Each carriage of a chain lift runs in two channel posts. A bar at each post joins the carriage's back plate to two guide bearings, and its ends strike the rubber buffers that limit the travel.

Positions are from the post's centre line and the lower bearing's centre:
- Back plate: outer face 48 mm inward, reaching from 85 mm below to 342 mm above.
- Bearings: centres 260 mm apart, on flange plates 60 × 100 mm with four M10 threads at 40 × 80 mm, shimmed. Each roller brings 1.5 kN sideways, about 42 mm from the bar's mid-plane.
- Buffers: 40 mm across, on the centre line. They are met 125 mm below at the bottom of travel and 315 mm above at the top, with up to 3 kN each.
- A home sensor's face is 38 mm outward and must see the bar's edge at 3 mm.

The carriage works in dust and damp. We need 100 bars a year.

One flat bar can do all three jobs: seat the bearings, meet the buffers and show the sensor an edge. I cut it by laser from 25 mm S235, weld it to the back plate and zinc plate it with the carriage.

The buffers fix its length at 125 + 315 = 440 mm, and plate and sensor its width at 48 + 35 = 83 mm. It therefore stands 40 mm below the back plate, where the lower buffer finds its end face.

The thickness gives the buffers a striking face 25 mm wide. It also keeps the seat stiff: 1.5 kN × 42 mm, spread over 100 mm of bar height, bends it with only 6 MPa.

Eight 11 mm holes take the M10 screws. They are drilled after welding, so that distortion doesn't shift one bearing against the other. Three corners have R5; the upper one at the plate stays square.

CAD program (CadQuery, mm):

```python
"""Roller bar, drawn flat. x points outward from the post's centre line, y up from the bar's lower end, which lies 125 below the lower bearing's centre."""

import cadquery as cq

SIDES = (-1, 1)  # left, right
ENDS = (-1, 1)  # front, rear
CLEAR = {4: 4.5, 5: 5.5, 6: 6.6, 8: 9, 10: 11, 12: 13.5, 14: 15.5, 16: 17.5, 20: 22}  # clearance holes
POST_X = 875
BACK_X = 815
BACK_T = 12
BACK_OUT = BACK_X + BACK_T
GUIDE_Z = (1565, 1825)
GUIDE_SCREWS = [(a * 20, b * 40) for a in SIDES for b in ENDS]
BAR_T, BAR_OUT, BAR_BOTTOM, BAR_TOP = 25, 910, 1440, 1880  # roller bars, welded to the back plate


def make_roller_bar():
    back, front, top = BACK_OUT - POST_X, BAR_OUT - POST_X, BAR_TOP - BAR_BOTTOM
    return (
        cq.Workplane("XY", origin=(back, 0, 0))
        .box(front - back, top, BAR_T, centered=(False, False, True))
        .edges("|Z and (>X or <Y)")
        .fillet(5)
        .faces(">Z")
        .workplane(origin=(0, 0, 0))
        .pushPoints([(x, z + y - BAR_BOTTOM) for z in GUIDE_Z for x, y in GUIDE_SCREWS])
        .hole(CLEAR[10])
    )


result = make_roller_bar()
```
